- First gear of a robot's waist drive, on the motor's shaft, in gearbox oil.
- Datum: the motor's flange face; the shaft points down. It is 32 mm across, with a shoulder 8 mm below the face and its end at 50 mm. It has a 10 × 8 mm key and an M10 thread in its end.
- A washer, 40 mm across and 5 thick, holds the pinion against the shoulder.
- It meshes with a spur gear of module 2.5, 20° and 136 teeth, whose axis is 203.75 mm away and whose teeth lie 38 to 66 mm below the face.
- Torque 30 N m lasting and 80 N m at peak, both ways, at up to 4,100 rpm. Play adds to the robot's error, so keep it small.
- The shop hobs teeth but can't grind them. It needs 400 a year.

The centre distance leaves 2 × 203.75 / 2.5 - 136 = 27 teeth. As nobody can grind them after a quench, I use 42CrMo4 already tempered to about 30 HRC, and hob last, on the ground bore. Nothing warps afterwards, and each tooth is only 0.05 mm thin.

At 80 N m the tooth force is 80 / 0.03375 = 2.4 kN. Over 28 mm of face the flanks bear about 580 MPa, or 640 with a load factor of 1.2. That is near what this steel stands, so the lasting 30 N m matters more: it gives about 400.

The teeth are 30 mm wide and overlap the gear by 1 mm at each end. A 56 mm hub runs up to the shaft's shoulder. The teeth lie partly beyond the shaft's end, so the lower 16 mm is bored to 42 mm, which takes the washer and leaves 9.6 mm under the roots. The keyway runs right through, so it can be broached.

The model, in build123d:

```python
"""Waist pinion. z = 0 is its lower end, 67 mm below the motor's flange face, and z points up to the motor.
WAIST_MOTOR_Z (that face) and PINION_Z (the lower end) are heights above the robot's feet."""

from math import acos, cos, degrees, pi, radians, sin, tan
from typing import NamedTuple
from build123d import *

STOCK = 3
LEAD_IN = 1
PITCH = {3: 0.5, 4: 0.7, 5: 0.8, 6: 1, 8: 1.25, 10: 1.5, 12: 1.75, 16: 2, 20: 2.5, 24: 3}
TAP_DRILL = {3: 2.5, 4: 3.3, 5: 4.2, 6: 5, 8: 6.8, 10: 8.5, 12: 10.2, 16: 14, 20: 17.5, 24: 21}
DRILL_POINT, JIG_POINT = 140, 118
WAIST_MOTOR_Z = 455
MODULE = 2.5
PINION_TEETH = 27
BACKLASH = 0.05
PINION_Z, PINION_W = 388, 30


class Motor(NamedTuple):
    """A servo motor: z = 0 at its flange, the shaft toward -z."""
    square: float
    length: float
    pilot: float
    pcd: float
    screw: int
    shaft: tuple  # diameter, length, key's width, key's height
    bearing: tuple  # bore, outside, width
    seal: tuple  # outside and width of the shaft seal in its pilot
    stator: tuple  # bore, outside, from, to
    heads: float  # of the winding, at each end of the laminations
    room: float  # the bore for brake, resolver and plugs
    power: tuple  # its plug for phases, earth and brake: kind, width, height
    cables: tuple  # diameters of the power and the signal cable


MAIN_MOTOR = Motor(176, 232, 130, 200, 12, (32, 50, 10, 3), (40, 80, 18), (52, 5), (116, 166, 22, 136), 10, 152, ("Powerpole 2x3", 24, 16), (13, 10))


def polar(r, angle, x=0, y=0):
    return x + r * cos(radians(angle)), y + r * sin(radians(angle))


SIDES = (1, -1)


def disc(r, x=0, y=0):
    with BuildSketch() as outline:
        with Locations((x, y)):
            Circle(r)
    return outline.sketch


def spun(*points):
    """The body that the section (r, z) sweeps about z."""
    with BuildPart() as body:
        with BuildSketch(Plane.XZ):
            with BuildLine():
                Polyline(*points, close=True)
            make_face()
        revolve(axis=Axis.Z)
    return body.part


def ring(inner, outer, z0, z1):
    return spun((inner, z0), (outer, z0), (outer, z1), (inner, z1))


def block(x0, x1, y0, y1, z0, z1):
    return Solid.make_box(x1 - x0, y1 - y0, z1 - z0, Plane((x0, y0, z0)))


def point_length(d, angle=DRILL_POINT):
    return d / 2 / tan(radians(angle / 2))


def ream_drill(d):
    return round(d - (0.2 if d <= 13 else 0.5), 1)


def tap_pitch(cut):
    return cut.fine or PITCH[cut.d]


def tap_drill(cut):
    return cut.d - cut.fine if cut.fine else TAP_DRILL[cut.d]


def tap_depths(cut):
    """How deep the tap and its drill go."""
    pitch = tap_pitch(cut)
    return (cut.depth + 2 * pitch, cut.depth + 1) if cut.through else (cut.depth, cut.depth + 3 * pitch)


def removed_by(cut):
    """The metal that a feature takes away."""
    r, low, over = cut.d / 2, -cut.depth, 2 * STOCK
    if cut.kind == "face":
        return ring(0, r, 0, cut.depth or over)
    if cut.kind == "groove":
        return ring(cut.inner / 2, r, low, 1)
    if cut.kind == "undercut":
        return ring(0, r, low, 0)
    if cut.kind == "chamfer":
        return spun((0, -2 * LEAD_IN), (r - LEAD_IN, -2 * LEAD_IN), (r + LEAD_IN, 0), (0, 0))
    if cut.kind == "spot":
        return ring(0, r, low - cut.through, over)
    if cut.kind == "bore":
        return spun((0, low - cut.through), (r, low - cut.through), (r, -LEAD_IN), (r + LEAD_IN, 0), (0, 0))
    if cut.kind == "tap":
        core, (tapped, drilled) = tap_drill(cut), tap_depths(cut)
        if cut.through:
            return ring(0, r, -tapped, 1)
        return spun((0, -drilled - point_length(core)), (core / 2, -drilled), (core / 2, low), (r, low), (r, 1), (0, 1))
    if cut.jig:
        core = ream_drill(cut.d) if cut.kind == "ream" else cut.d
        return spun(*dict.fromkeys([(0, low - point_length(core, JIG_POINT)), (core / 2, low), (r, low), (r, 1), (0, 1)]))
    if cut.kind == "ream" and not cut.through:
        core = ream_drill(cut.d)
        return spun((0, low - 1 - point_length(core)), (core / 2, low - 1), (core / 2, low), (r, low), (r, 1), (0, 1))
    return spun((0, low - cut.through - point_length(cut.d)), (r, low - cut.through), (r, 1), (0, 1))


def machine(cuts):
    """Takes the features out of the part that is being built."""
    tools = [place * tool for cut in cuts for tool in [removed_by(cut).solid()] for place in cut.at]
    if tools:
        add(tools, mode=Mode.SUBTRACT)


class Turned(NamedTuple):
    """A lathe piece: steps (diameter, up to z) outside and inside from z = start, a thread (d, pitch, from, to) and later cuts."""
    start: float
    outside: list
    inside: list = []
    thread: tuple = ()
    cuts: list = []
    lead_in: float = LEAD_IN
    noses: dict = {}  # by a step's number, the cone (diameter, or 0 for that of the step before; length) at its start that leads a seal, bearing or seat on


def contour(piece, inside=False):
    """The points (r, z) along the outside or the bore, with a lead-in on each corner but those of a relief."""
    steps, way = (piece.inside or [(0, piece.outside[-1][1])], -1) if inside else (piece.outside, 1)
    sizes = [-way * 1000] + [d for d, _ in steps] + [-way * 1000]
    relief = [0 < k <= len(steps) and not inside and sizes[k - 1] > d < sizes[k + 1] for k, d in enumerate(sizes)]
    points, z, c = [], piece.start, piece.lead_in
    for k, (d, end) in enumerate(steps, 1):
        broken = [d > 0 and way * (d - sizes[n]) > 2 * c and not relief[n] for n in (k - 1, k + 1)]
        tip, length = piece.noses[k - 1] if k - 1 in piece.noses and not inside else (d - 2 * way * c, c)
        points += [((tip or sizes[k - 1]) / 2, z), (d / 2, z + length)] if broken[0] else [(d / 2, z)]
        points += [(d / 2, end - c), (d / 2 - way * c, end)] if broken[1] else [(d / 2, end)]
        z = end
    return list(dict.fromkeys(points))


def turned(piece):
    with BuildPart() as part:
        add(spun(*contour(piece), *contour(piece, inside=True)[::-1]))
        machine(piece.cuts)
    return part.part


def gear_outline(teeth):
    """Involute teeth of 20 degrees, one of them on +x."""
    pitch = MODULE * teeth / 2
    base, root, tip = pitch * cos(radians(20)), pitch - 1.25 * MODULE, pitch + MODULE
    involute = lambda r: tan(acos(min(base / r, 1))) - acos(min(base / r, 1))
    half = lambda r: degrees((pi * MODULE / 2 - BACKLASH) / 2 / pitch + involute(pitch) - involute(r))
    with BuildLine() as tooth:
        for side in SIDES:
            for radii in [(root, pitch, tip)] if root > base else [(root, (base + pitch) / 2, pitch), (pitch, (pitch + tip) / 2, tip)]:
                ThreePointArc(*(polar(r, side * half(r)) for r in radii))
        ThreePointArc(polar(tip, -half(tip)), polar(tip, 0), polar(tip, half(tip)))
        Line(polar(root, half(root)), polar(root, 360 / teeth - half(root)))
    with BuildSketch() as outline:
        add(Face(Wire([edge.rotate(Axis.Z, 360 * k / teeth) for k in range(teeth) for edge in tooth.edges()])))
    return outline.sketch


PINION_L = WAIST_MOTOR_Z - 8 - PINION_Z
PINION_SEAT = WAIST_MOTOR_Z - MAIN_MOTOR.shaft[1] - 1 - PINION_Z
PINION_BLANK = Turned(0, [(MODULE * (PINION_TEETH + 2), PINION_W), (56, PINION_L)], [(42, PINION_SEAT), (MAIN_MOTOR.shaft[0], PINION_L)])
PINION_KEYWAY = MAIN_MOTOR.shaft[0] / 2 + 3.3  # DIN 6885, 10 x 8

with BuildPart() as pinion:
    add(turned(PINION_BLANK))
    extrude(disc(MODULE * PINION_TEETH) - gear_outline(PINION_TEETH), PINION_W, mode=Mode.SUBTRACT)
    add(block(0, PINION_KEYWAY, -MAIN_MOTOR.shaft[2] / 2, MAIN_MOTOR.shaft[2] / 2, 0, PINION_L), mode=Mode.SUBTRACT)

result = pinion.part
```
